The moving head of a bench machine has a sheet-metal cover that still needs its top. Its walls are 1.5 mm mild steel at the front, left and right, open behind; measured outside from the middle of the front face, they reach 43 mm to each side and 166 mm back, with front corners of 6.5 mm radius. A motor brake inside ends 1.5 mm below the walls' upper edge. The top must keep dropped screws out and look like one piece with the walls; it carries nothing, rides at up to 4 m/s² in a dry workshop, and 300 are wanted a year.

With only 1.5 mm above the brake, a top set down between the walls would touch it. This one lies on their upper edge and keeps the full gap. Its outline therefore follows the outside of the walls: 86 x 166 mm, with 6.5 mm radii in front. The free rear corners are rounded to 1 mm.

I use the walls' own material and thickness, 1.5 mm DC01, so the edges weld evenly and can be ground flush. Powder coating after welding then hides the joint. The lid stays a flat blank without flanges or holes: it is laser-cut and tumbled to take off the burr. Nothing loads it beyond its own 0.17 kg.

The part in build123d (millimetres):

```python
"""Head lid."""

from build123d import *

HEAD_W = 86
HEAD_Y = 254
COVER_T = 1.5
COVER_R = 5
HOOD_Y = 420


def outline(corners, mode=Mode.ADD):
    """A closed outline in the open sketch; a third number rounds that corner."""
    if sum(a[0] * b[1] - b[0] * a[1] for a, b in zip(corners, corners[1:] + corners[:1])) < 0:
        corners = corners[::-1]
    face = Face(Wire.make_polygon([(c[0], c[1], 0) for c in corners]))
    for corner in corners:
        if len(corner) > 2:
            face = face.fillet_2d(corner[2], [face.vertices().sort_by_distance((corner[0], corner[1], 0))[0]])
    add(face, mode=mode)


def both_sides(half):
    """An outline from its right half."""
    return half + [(-c[0], *c[1:]) for c in reversed(half)]


HOOD_D = HOOD_Y - HEAD_Y

with BuildPart() as lid:
    with BuildSketch():
        outline(both_sides([(HEAD_W / 2, 0, COVER_R + COVER_T), (HEAD_W / 2, HOOD_D, 1)]))
    extrude(amount=COVER_T)

result = lid.part
```
